The tail roller of a belt conveyor turns on two 6204 bearings (20 × 47 × 14 mm). We need the standing axle that carries them.

Take the roller's middle as datum. The bearings' inner sides lie 128 mm to each side; their outer rings are pressed into the roller. The axle's ends sit in two sliding holders with 16 mm bores, which start at 147.5 mm. A 4 mm pin crosses each bore at 160.65 mm and must keep the axle from turning. The frame closes the bores at 170 mm.

To steer the belt, one holder may be set up to 5 mm ahead of the other. The axle must follow without jamming.

The belt pulls the roller with 1,950 N, always in the same direction. The roller may run 100 K hotter than the axle, and the bearings need room for that. Oil and water get in. Quantity: 100 a year.

One holder leading by 5 mm over 321 mm tilts the axle 0.9°. A long fit in the 16 mm bores would jam, so each end touches only on a land 6 mm long and 15.9 mm in diameter, relieved on both sides. Its 0.1 mm of play allows just that angle. The 5.5 mm cross holes stop rotation round the 4 mm pins and leave 0.75 mm of end float each way.

The axle is turned from 25 mm bright C45 bar, whose full diameter stays between the bearings as their shoulder. The bearing seats are 20 g6: the load does not turn relative to the inner rings, so these may slide. Circlip grooves, 19 mm in diameter and 1.3 mm wide, leave each bearing 0.4 mm. A roller 100 K hotter grows 270 × 12e-6 × 100 = 0.3 mm in all.

Bending is highest where the 15 mm neck meets the shoulder: 975 N × 14.15 mm / 331 mm³ = 42 MPa, which is low for C45. Zinc covers all but the seats.

CAD program (build123d, mm):

```python
"""Tail axle. Shaft seats 6204, g6, with grooves for circlips DIN 471; each stub is relieved on both sides of its land."""

from build123d import *

LEAD_IN = 1  # chamfer of what is pushed into a seat
INNER = 148
SIDE_T = 25
WALL = 2.7
CHANNEL_LIP = 3
CHANNEL_W = SIDE_T - WALL - CHANNEL_LIP
CHANNEL_U = CHANNEL_LIP + CHANNEL_W / 2
ROLLER_L = 290
HUB_L = 20
BEARING_BORE = 20
BEARING_W = 14
BEARING_FLOAT = 0.4  # outside each bearing, for the hot roller's growth
FIT = {"k6": 0.01, "h6": -0.01, "g6": -0.02, "N7": -0.02}  # ISO 286, on the diameter
SHAFT_D = 25
SHOULDER_T = 3
CLIP_GROOVE_D, CLIP_GROOVE_W = 19, 1.3  # DIN 471
STUB_D, STUB_PLAY, STUB_LAND, STUB_NECK, STUB_TIP = 16, 0.1, 6, 15, 3.5
AXLE_PIN_HOLE = 5.5
AXLE_FLOAT = 1
RIB_PROUD = 0.5
HOLDER_X, SPINDLE_X = INNER - RIB_PROUD, INNER + CHANNEL_U
AXLE_SHOULDER, AXLE_END = HOLDER_X - AXLE_FLOAT, SPINDLE_X + STUB_LAND / 2 + STUB_TIP
TAIL_BEARING_X = ROLLER_L / 2 - HUB_L + SHOULDER_T
CIRCLIP_X = TAIL_BEARING_X + BEARING_W + BEARING_FLOAT
SIDES = (1, -1)  # right, left


def facing(point, way, x_dir=None):
    """A place at point whose z axis runs along way."""
    return Plane(origin=point, z_dir=way, x_dir=x_dir).location


def turned(*outline):
    """A body of revolution about z, from the (radius, z) corners of its half section."""
    with BuildPart() as body:
        with BuildSketch(Plane.XZ):
            Polygon(*outline, align=None)
        revolve(axis=Axis.Z)
    return body.part


def both_ends(half):
    """A half section that is the same toward -z."""
    return [*half, *[(r, -z) for r, z in reversed(half)]]


seat, root, groove = (BEARING_BORE + FIT["g6"]) / 2, CLIP_GROOVE_D / 2, CIRCLIP_X
land, neck, near, far = (STUB_D - STUB_PLAY) / 2, STUB_NECK / 2, SPINDLE_X - STUB_LAND / 2, SPINDLE_X + STUB_LAND / 2
half = [(SHAFT_D / 2, TAIL_BEARING_X), (seat, TAIL_BEARING_X), (seat, groove), (root, groove), (root, groove + CLIP_GROOVE_W), (seat, groove + CLIP_GROOVE_W),
        (seat, AXLE_SHOULDER - LEAD_IN), (seat - 0.3, AXLE_SHOULDER), (neck, AXLE_SHOULDER), (neck, near), (land, near), (land, far), (neck, AXLE_END), (0, AXLE_END)]
with BuildPart() as axle:
    add(turned(*both_ends(half)))
    with Locations(*[facing((0, 0, s * SPINDLE_X), (1, 0, 0)) for s in SIDES]):
        Hole(AXLE_PIN_HOLE / 2)

result = axle.part
```
